Between the rear coil ends of a 280 V servo motor and the earthed aluminium shield round them, only about 1.5 mm of air is left, and a sleeve has to insulate that gap at up to 150 °C, where the winding's thermistors trip. From the rear face of the stator iron, the coil ends reach 21 mm back and, with their lacing, 47.7 mm out from the axis; the shield's inside has a radius of 49.2 mm at its tightest and ends 32.5 mm back. Seven leads, up to 2.4 mm thick, cross the sleeve's line together at the top, 20 to 26 mm behind the iron, on their way to a 19 mm hole in the shield that is centred 21 mm behind the iron, and 3,000 motors a year take one sleeve each.

A rolled sheet takes little of so thin a gap, so I make the sleeve from 0.3 mm PET laminate of class F, which stands 155 °C; the class B grade stops at 130 °C. It is cut flat on a steel-rule die, notch included, then rolled hot so that it holds its curve.

Its inner radius is 47.8 mm, just clear of the lacing. It is 26 mm long and stands 5 mm beyond the coil ends, so a spark or a film of dirt has to go round that edge to reach the shield.

The ends lap by about 3.5 mm instead of butting, which leaves no open seam. The last 10 mm is straight and swings out to about 49.1 mm radius, still inside the shield. A notch 13 mm wide and 8 mm deep in the rear edge lets the leads out at the top. Its floor lies 3 mm short of the coil ends' tips, so the sleeve does not cover them there; but the notch faces the hole in the shield, whose rim stays about 3 mm from the winding. The sleeve stands on the stator's end face, and the winding varnish bonds it there.

The model, in FreeCAD:

```python
"""Coil sleeve. The notch on +y passes the leads."""

import FreeCAD as App
import Part
from FreeCAD import Vector

DMD_T = 0.3
SLEEVE_R, SLEEVE_L, SLEEVE_NOTCH, SLEEVE_NOTCH_L = 47.8, 26, 13, 8  # between the rear coil ends and the rear shield
SLEEVE_ARC, SLEEVE_TAIL = 352.5, 10  # the straight tail laps the start by 3.5

r = SLEEVE_R
arcs = [Part.makeCircle(radius, Vector(0, 0, 0), Vector(0, 0, 1), 0, SLEEVE_ARC) for radius in (r, r + DMD_T)]
turn = App.Rotation(Vector(0, 0, 1), SLEEVE_ARC)
tail = Part.makePolygon([turn.multVec(p) for p in (
    Vector(r, 0, 0),
    Vector(r, SLEEVE_TAIL, 0),
    Vector(r + DMD_T, SLEEVE_TAIL, 0),
    Vector(r + DMD_T, 0, 0),
)])
start = Part.makeLine(Vector(r + DMD_T, 0, 0), Vector(r, 0, 0))
profile = Part.Wire([arcs[0]] + tail.Edges + [arcs[1], start])
sleeve = Part.Face(profile).extrude(Vector(0, 0, SLEEVE_L))

notch = Part.makeBox(SLEEVE_NOTCH, r, 2 * SLEEVE_NOTCH_L,
                     Vector(-SLEEVE_NOTCH / 2, r / 2, SLEEVE_L - SLEEVE_NOTCH_L))
sleeve = sleeve.cut(notch)

result = sleeve
Part.show(result)
```
